Some titrants spoil in light, yet the operator must see the piston in its glass. The glass stands in a plastic barrel with two windows, from 20 to 78 mm above the underside of the burette's foot. Design what shades them.

From the barrel's axis and the underside of the foot:
- the barrel is 35 mm across between a shoulder at 13.1 and an arm at 82;
- its right pillar stands out to 36 across, 17.2 wide, with a 7 mm wide rib out to 36.8;
- other parts leave a circle of 48 mm free.

It goes on from the left after the barrel is moulded, comes off for cleaning, and must not turn or rattle. Drips of dilute acid and alkali reach it. We need 2,500 a year, one per burette.

A slit tube does all of this without a mould. I saw it from clear, red-tinted copolyester tube, 37 outside and 34.76 inside, and mill the slit. Red holds back the blue end of the light, and the piston stays visible.

The bore is 0.24 under the barrel, so the sleeve grips it. The slit is 16.9 wide and takes the right pillar, which stops it turning. It is narrower than the pillar because the barrel stretches the sleeve open by 3.14 x 0.24 = 0.75 mm round. A slit milled 17.6 wide would open to about 18.2 across, leave 0.5 at each side of the pillar, and bare a strip of nearly half a millimetre along each window. The 16.9 slit opens to 17.6 on the barrel, with 0.2 at each side; centred on the pillar, it bares less than 0.1 of each window. To pass the 35 mm barrel it must open by 18.1 mm. With a 1.12 mm wall that strains it by about 0.7%, so it springs back.

At 68.4 mm long it lies between shoulder and arm with half a millimetre to spare, and covers the windows by more than 6 mm below and 3 above. How well the tint protects each titrant has to be measured.

CAD program (build123d, mm):

```python
"""Light shield. Its lower end lies at z = 0, which is 13.2 above the underside of the burette's foot; the slit faces right, along +x."""

from build123d import *

BARREL_D = 37
SHIELD_Z = (13.2, 81.6)
SHIELD_SLIT = 16.9  # the barrel stretches it to 17.6, for a pillar 17.2 wide
SHIELD_BORE = 34.76
CUT = Mode.SUBTRACT


def pad(x0, x1, y0, y1, radius=0):
    """Sketch: a rectangle between two x and two y, with round corners."""
    with BuildSketch() as sketch:
        with Locations(((x0 + x1) / 2, (y0 + y1) / 2)):
            if radius:
                RectangleRounded(x1 - x0, y1 - y0, radius)
            else:
                Rectangle(x1 - x0, y1 - y0)
    return sketch.sketch


with BuildPart() as shield:
    with BuildSketch():
        Circle(BARREL_D / 2)
        Circle(SHIELD_BORE / 2, mode=CUT)
        add(pad(0, BARREL_D, -SHIELD_SLIT / 2, SHIELD_SLIT / 2), mode=CUT)
    extrude(amount=SHIELD_Z[1] - SHIELD_Z[0])

result = shield.part
```
